Two of these close the ends of a hose drum on a greenhouse machine, so 120 are needed a year. All positions are along the axle, outwards from the outer face of a hub disc. The disc has four M6 holes on a 70 mm circle round a 27 mm axle. The drum's core, 302 mm across, ends 30 mm out, as do six tie rods with M6 threads on a 285 mm circle. A bearing housing comes to within 11 mm of the disc, with its nuts inside 60 mm radius, and the plate that carries it stands 50 mm out. The wound hose reaches 492 mm diameter. The drum takes 30 N m through the four hub screws. It gets wet.

The bearing sits closer to the disc than the core's end does, so a flat plate can't serve both. I sink the middle by 30 mm: the centre bolts to the hub disc, the ring outside it meets core and tie rods, and the bearing stands in the hollow.

Outside the core the sheet steps out another 5 mm, and the last 10 mm flare outwards, which stiffens the edge. The rim is 539 mm across, about 23 mm beyond the full coil all round, and stays 3 mm short of the bearing's plate.

Such a round dish is spun from 2 mm 5052 over one former, a far cheaper tool than a press die for 120 a year. The holes are drilled in a jig. Each hub screw passes 214 N, or 18 MPa on the sheet. Powder coating protects it.

The model, in CadQuery:

```python
"""Reel flange. z runs outwards along the axle; z = 0 is the outer face of the sunk middle, 2 mm out from the hub disc's face."""

import cadquery as cq

UP = cq.Vector(0, 0, 1)
LIGHT_T = 2
CLEAR = {3: 3.4, 4: 4.5, 5: 5.5, 6: 6.6, 8: 9, 10: 11}
FLANGE_LINE = [(14, 0), (75, 0), (97, 30), (172, 30), (180, 35), (258, 35), (268, 45)]
FLANGE_R = 6
TIE_PCD = 285
TIE_COUNT = 6
HUB_PCD = 70
HUB_COUNT = 4


def outline(points):
    """A closed sketch; a third number rounds that corner."""
    corners = [p[:2] for p in points]
    sketch = cq.Sketch().polygon(corners + corners[:1])
    for p in points:
        if len(p) > 2:
            corner = cq.selectors.NearestToPointSelector((p[0], p[1], 0))
            sketch = sketch.reset().vertices(corner).fillet(p[2])
    return sketch.reset()


def strip(line, t, r):
    """The section of bent sheet: the metal lies left of the line, and each bend has the inside radius r."""
    ways = [(cq.Vector(b) - cq.Vector(a)).normalized() for a, b in zip(line, line[1:])]
    near, far = [], []
    for p, u, v in zip(line, ways[:1] + ways, ways + ways[-1:]):
        q = cq.Vector(p) + UP.cross(u + v) * (t / (1 + u.dot(v)))
        turn = u.cross(v).z
        near.append((*p, r + t * (turn > 0)) if turn else p)
        far.append((q.x, q.y, r + t * (turn < 0)) if turn else (q.x, q.y))
    return near + far[::-1]


def turned(profile):
    """Revolves (radius, z) points about z."""
    return cq.Workplane("XZ").placeSketch(outline(profile)).revolve(360, (0, 0, 0), (0, 1, 0))


flange = (
    turned(strip(FLANGE_LINE[::-1], LIGHT_T, FLANGE_R))
    .copyWorkplane(cq.Workplane("XY", origin=(0, 0, FLANGE_LINE[-1][1])))
    .polarArray(TIE_PCD / 2, 0, 360, TIE_COUNT)
    .hole(CLEAR[6])
    .polarArray(HUB_PCD / 2, 0, 360, HUB_COUNT)
    .hole(CLEAR[6])
)

result = flange
```
